- When a robot's waist overruns, this part on the turning drum strikes a sliding stop and pushes it along.
- Datum: a plane 296 mm from the waist axis, 1 mm outside the drum's cast flat. At the pocket's ends the drum's round face lies 4 mm inside it.
- Seat: a pocket 150.4 long (along the motion), 56 wide and 26 deep from the datum, corner radius 8, with M16 threads in its floor at ±42 along its length.
- Stop: a nose whose tip is 18 mm outside the datum; the slider's body begins at 66 mm.
- A bent sheet-metal plate is screwed to this part, with two M6 at ±64.
- The home switch, an M12, looks up at this part's stop finger from 4 mm below it, 52 mm outside the datum.
- Crash load: 80 kN along the pocket, either way, taken at the outer end as the worst case.
- Indoors, dusty. 300 a year.

The load is a rare, heavy shove, so the part is a plain T of S355, sawn from flat bar, with both shoulders and the foot's two ends milled: a saw cut is too rough for the pocket's 0.4 mm of play.

The foot, 150 × 40 × 26 mm, fills the pocket's length, and the pocket's end takes the 80 kN, not the screws. At 40 mm wide its square corners clear the pocket's 8 mm radii.

The finger is 56 mm wide, 40 mm deep and 60 mm high. It overlaps the nose by 42 mm. Its outer corners swing at a radius of √(356² + 28²) = 357 mm and stay 5 mm off the slider's body. Its lower face also covers the home switch, which reaches from 46 to 58 mm. With the load at its tip it bears 80,000 × 60/(40 × 56²/6) = 230 MPa, below yield.

The load also tilts the foot about its end. The farther screw, 117 mm away, then sees up to 80 × 86/117 = 59 kN, which an M16 of class 12.9 tightened to 100 kN holds. The screw heads are sunk 16.5 mm, and two M6 threads near the ends take the sheet-metal plate.

The model, in OpenSCAD:

```openscad
// Stop dog. The pocket's end takes the stop's 80 kN; the finger then bears 230 MPa, and the tilt asks 60 kN of a screw that is tightened to 100.

$fn = 96;
eps = 0.01;

pitch_m6 = 1;
clear_m16 = 17.5;
dog_screws = [[-64, 0], [64, 0]];

foot = 150;  // its foot lies in a milled pocket
foot_t = 26;
width = 40;
finger = 56;
height = 60;
screws = [[-42, 0], [42, 0]];
head = 16.5;

// A hole down from z = 0.
module drill(points, d, depth) {
    for (p = points)
        translate([p[0], p[1], -depth])
            cylinder(d = d, h = depth + eps);
}

// A blind thread, with the tap drill two pitches deeper.
module tap(points, size, pitch, depth) {
    drill(points, size, depth);
    drill(points, size - pitch, depth + 2 * pitch);
}

difference() {
    union() {
        translate([-foot / 2, -width / 2, -foot_t])
            cube([foot, width, foot_t]);
        translate([-finger / 2, -width / 2, -foot_t])
            cube([finger, width, foot_t + height]);
    }
    drill(screws, clear_m16, foot_t + eps);
    drill(screws, 26, head);
    tap(dog_screws, 6, pitch_m6, 12);
}
```
